- Connects a centrifuge's lid to its hinge pin and stops the lid at 90 degrees open.
- Datum: pin axis, lid shut; x sideways from the middle, y toward the lid's front, z up; mm.
- Pin: 5.9 across, reaching x ±85.
- Lid: four plastic bosses with tops at z 7, at (±66,8) and (±66,30), for 3.5 tapping screws.
- Fixed steel arms hold the pin at x ±75 to 77, with 1.6 washers outside them. Each arm's back edge is straight at y -7, from z -8.5 to -11.5.
- A spring leg pushes up with 40 N at x 37, y 22.
- The open lid may be pushed back with 15 N, 275 from the pin; more tips the machine.
- 4,000 a year, indoors, hidden inside the lid.

One bent plate can do all of this: 2 mm galvanised steel, laser-cut, with an ear bent down at each end. It lies on the four bosses at z 7, with 4.2 screw holes. The ears stand outside the arms and washers, from x 79.1 to 81.1, and their 6 mm pin holes are reamed after bending so that they line up.

For the stop I let the plate run 10.5 behind the pin above each arm. When the lid has turned 90 degrees, the plate's underside, 7 from the pin, lies flat on the arm's back edge. No extra part is needed. The lever is short, about 9.5, so a 15 N push makes 15 x 275 / 9.5 / 2 = 217 N a side. On a contact of 2 x 2 that is 54 MPa.

Between the bosses the plate narrows, but still reaches 24 forward, so the spring's leg bears on it.

CAD program (CadQuery, mm):

```python
"""Hinge leaf."""

import cadquery as cq

SHEET = 2
HINGE_Y = 136
ROD_HOLE = 6
EAR_X = 79.1
LEAF_RISE = 7
LEAF_HEEL = 10.5
LEAF_SCREWS = [(x, y) for x in (-66, 66) for y in (106, 128)]


def hinge_leaf():
    """Drawn upside down: z = 0 is the plate's top face in the shut lid, and the pin's axis lies at x 0, z 9.

    x runs toward the back of the lid, y sideways. The heels behind the pin land on the arms when the lid is open.
    """
    eye = LEAF_RISE + SHEET
    height = eye + 5.8
    width = LEAF_HEEL + 36
    outside = EAR_X + SHEET

    # A channel with both ears bent upward, at an inner radius of one thickness
    inside = (
        cq.Workplane(origin=(-36, 0, SHEET))
        .box(width, 2 * EAR_X, height, centered=(False, True, False))
        .edges("|X and <Z")
        .fillet(SHEET)
    )
    leaf = (
        cq.Workplane(origin=(-36, 0, 0))
        .box(width, 2 * outside, height, centered=(False, True, False))
        .edges("|X and <Z")
        .fillet(2 * SHEET)
        .cut(inside)
    )

    # The outline seen from above
    half = [(5.5, 58), (LEAF_HEEL, 66), (LEAF_HEEL, outside), (-36, outside), (-36, 58), (-24, 40)]
    outline = (
        cq.Workplane()
        .polyline(half + [(x, -y) for x, y in half[::-1]])
        .close()
        .extrude(height)
    )
    leaf = leaf.intersect(outline)
    for x, y, radius in [(5.5, 58, 4), (LEAF_HEEL, 66, 4), (-36, 58, 2), (-24, 40, 5)]:
        for side in (y, -y):
            corner = cq.selectors.NearestToPointSelector((x, side, SHEET / 2))
            leaf = leaf.edges("|Z").edges(corner).fillet(radius)

    # The upper corners of the ears
    leaf = leaf.edges("|Y").edges(">Z").edges(">X").fillet(4)
    leaf = leaf.edges("|Y").edges(">Z").edges("<X").fillet(3)

    # Holes for the rod and the screws
    rod = cq.Workplane("XZ").center(0, eye).circle(ROD_HOLE / 2).extrude(outside + 1, both=True)
    screws = (
        cq.Workplane()
        .pushPoints([(y - HINGE_Y, x) for x, y in LEAF_SCREWS])
        .circle(2.1)
        .extrude(2 * SHEET, both=True)
    )
    return leaf.cut(rod).cut(screws)


result = hinge_leaf()
```
